This is the frame of a micro servo: it carries motor, sensor and lower shaft bearing, and closes the gearbox from below. Its outside continues the 20 × 11.3 mm body.

From the lower joint face (z = 0) and the body's middle:
- upper joint at z = 5.7; the cover above has an 18.6 × 9.9 mm opening, cut across its corners at |x| + |y| = 11.25
- bearing 1.5 × 6 × 3 at x = -4.5, top at z = 7.15, pushed down with 40 N
- sensor 8 × 8 × 2.2 under it, its corners cut off by 2 mm, top at z = 3.75, with a boss 3.25 × 0.3
- gear pin, 1 mm, at x = 0.8, down to z = 6.4; a gear on it turns from z = 7.3 up
- motor 8 × 10 at x = 4.325, face at z = 6.35, centring boss 2.5 × 0.5; it sheds 1 W
- circuit board 0.8 mm thick below z = 0, ending at x = 2, with 1.05 mm notches at (0.3, ±4)
- bottom cover with an opening 18.6 × 9.2 mm, cut across its corners at |x| + |y| = 11.2, and a ledge 0.9 mm down in it; the corners of both covers' openings are rounded to 1.3 mm
- grommet top, 5 mm wide, at x = 8.45 to 9.35, up to z = 0.75
- four M1.2 screws pass at (±8.55, ±4.15).

Yearly need: 5,000.

Bearing, pin and motor must hold their distances to hundredths, so all three seats are cut from above in one setup; the rooms underneath follow. Aluminium 6061-T6 also takes the motor's 1 W away.

The deck stands 1.45 mm above the joint and is itself the spigot for the top cover, with 0.03 mm of play all round. The bearing is pressed into a 5.99 mm seat. A 0.4 mm floor under its outer ring takes the push: 40 N sheared round a 6 mm circle is about 5 MPa. The pin slides into 1.005 mm, and a small boss round it is the first gear's thrust face.

A 2.51 mm hole centres the motor's boss. The can has an 8.1 mm bore, which leaves 0.05 mm all round for adhesive.

Below, two cheeks beside the motor locate the bottom cover, two 1 mm pegs locate the board, and a pocket takes the grommet's top. The screws have 1.3 mm clearance holes.

The model, in FreeCAD:

```python
"""Middle case. Heights count from the servo's underside: the lower joint face, z = 0 in the brief, is at 5.5 here."""

import math
import FreeCAD as App
import Part
from FreeCAD import Vector

length, width, corner_r = 20, 11.3, 0.5
lower_seam, upper_seam = 5.5, 11.2
tier_z = 20.5
trim_chamfer = 0.2
edge_break = 0.1
lead_in = 0.15
shaft_x = -4.5
stages = [(0.15, 9, 38, 0.5, 20, 0.03, 0.5), (0.2, 9, 44, 0.5, 20, 0.03, 0.7), (0.2, 13, 40, 0.5, 25, 0.02, 1.2), (0.25, 10, 32, 0.4, 25, 0.035, 2.2)]
wheel_gap = 0.15
end_play = 0.03
centres = [m * (pinion + wheel) / 2 for m, pinion, wheel, *_ in stages]
centres[3] = centres[2]  # the last mesh is spread to suit the others, which thickens its wheel's teeth
faces = [face for *_, face in stages]
pin_x = shaft_x + centres[3]
motor_x = pin_x + centres[0]
pin_d = 1
pin_boss_d = 2.4
pin_slip_d = pin_d + 0.005
upper_bearing = (5, 8, 2.5, 5.8, 7.2)  # bore, outside, width, inner ring's outside, outer ring's bore
lower_bearing = (1.5, 6, 3, 2.9, 5)
lower_seat_d = lower_bearing[1] - 0.01
upper_bearing_z = tier_z - upper_bearing[2]
wheel_z = [upper_bearing_z - sum(face + wheel_gap for face in faces[k:]) for k in range(4)]
deck_z, deck_t = wheel_z[0] - wheel_gap, 0.8
pin_boss_z = wheel_z[0] - end_play
lower_bearing_z = deck_z - lower_bearing[2]
motor_d = 8
motor_boss_d = 2.5
motor_pilot_d, glue_play = motor_boss_d + 0.01, 0.1  # the boss centres the motor in the deck; the can is only bonded
motor_z = deck_z - deck_t
sensor_pilot_d = 3.3
sensor_z = lower_bearing_z - 0.4
gear_room = (-9.3, 9.3, 4.95, 11.25)
sensor_room = (-8.8, -0.2, 4.05, 10.7)
board_seat = (-9.3, 9.3, 4.6, 11.2)
room_r, spigot_play, key_h, key_span = 1.3, 0.03, 0.6, (2.2, 6.9)
screw_x = 8.55
screw_y = 4.15
screw_hole_d = 1.3
screw_spots = [(sx * screw_x, sy * screw_y) for sx in (1, -1) for sy in (1, -1)]
peg_x = 0.3
peg_y = 4
peg_d = 1
peg_spots = [(peg_x, side * peg_y) for side in (1, -1)]
notch_wall = 0.6
flange_w = 5.2
flange_slot = 1.2
tongue_h = 0.8


def block(x0, x1, w, z0, z1):
    """A box from x0 to x1 and z0 to z1, with its width w centred on y = 0."""
    return Part.makeBox(x1 - x0, w, z1 - z0, Vector(x0, -w / 2, z0))


def round_corners(part, r):
    """Fillet all upright edges."""
    return part.makeFillet(r, [e for e in part.Edges if e.BoundBox.ZLength > 0.01])


def milled_room(room, z0, z1, inset=0):
    """A milled room, with its corners cut across where the case screws pass."""
    x0, x1, half, diagonal = room
    side = diagonal * math.sqrt(2) - 2 * inset
    diamond = block(-side / 2, side / 2, side, z0, z1).rotated(Vector(0, 0, 0), Vector(0, 0, 1), 45)
    solid = block(x0 + inset, x1 - inset, 2 * (half - inset), z0, z1).common(diamond)
    return round_corners(solid, room_r - inset)


def lower_key():
    """The middle case's lower spigot, of which the motor's bore leaves two cheeks."""
    z = lower_seam - key_h
    return milled_room(board_seat, z, lower_seam, spigot_play).common(block(*key_span, width, z, lower_seam))


def tongue_pocket():
    """The pocket in the middle case that takes the top of the grommet's flange; it is open to the motor's bore."""
    x = length / 2 - notch_wall - flange_slot
    return round_corners(block(x - flange_slot, x + flange_slot, flange_w, lower_seam, lower_seam + tongue_h), flange_slot / 2)


def rim(part, z):
    """The edges of the flat end at height z."""
    return [e for e in part.Edges if abs(e.CenterOfMass.z - z) < 1e-4]


def mouths(part, z, d):
    """The round edges of diameter d at height z."""
    return [e for e in part.Edges if isinstance(e.Curve, Part.Circle)
            and abs(e.Curve.Radius - d / 2) < 1e-4 and abs(e.Curve.Center.z - z) < 1e-4]


body = round_corners(block(-length / 2, length / 2, width, lower_seam, upper_seam), corner_r)

# the deck is the spigot for the top cover; two cheeks key the bottom cover
deck = milled_room(gear_room, upper_seam, deck_z, spigot_play)
deck = deck.makeChamfer(trim_chamfer, rim(deck, deck_z))
key = lower_key()
key = key.makeChamfer(lead_in, rim(key, lower_seam - key_h))
pin_boss = Part.makeCylinder(pin_boss_d / 2, pin_boss_z - deck_z, Vector(pin_x, 0, deck_z))

# pegs for the board, and the pocket for the grommet
pegs = []
for x, y in peg_spots:
    peg = Part.makeCylinder(peg_d / 2, key_h, Vector(x, y, lower_seam - key_h))
    pegs.append(peg.makeChamfer(lead_in, rim(peg, lower_seam - key_h)))
p = body.multiFuse([deck, key, pin_boss] + pegs).removeSplitter()
p = p.cut(tongue_pocket())

# seats of motor, sensor, bearing and pin
p = p.cut(milled_room(sensor_room, lower_seam, sensor_z))
for x, d, z0, z1 in ((motor_x, motor_d + glue_play, 0, motor_z), (motor_x, motor_pilot_d, motor_z, deck_z), (shaft_x, sensor_pilot_d, sensor_z, deck_z),
                     (shaft_x, lower_seat_d, lower_bearing_z, deck_z), (pin_x, pin_slip_d, motor_z, pin_boss_z)):
    p = p.cut(Part.makeCylinder(d / 2, z1 - z0, Vector(x, 0, z0)))
p = p.cut(Part.makeCone((motor_d + glue_play) / 2 + edge_break, (motor_d + glue_play) / 2, edge_break, Vector(motor_x, 0, lower_seam - key_h)))
p = p.removeSplitter()
p = p.makeChamfer(edge_break, mouths(p, deck_z, lower_seat_d) + mouths(p, pin_boss_z, pin_slip_d) + mouths(p, motor_z, motor_pilot_d))
for x, y in screw_spots:
    p = p.cut(Part.makeCylinder(screw_hole_d / 2, upper_seam, Vector(x, y, 0)))

result = p.removeSplitter()
Part.show(result)
```
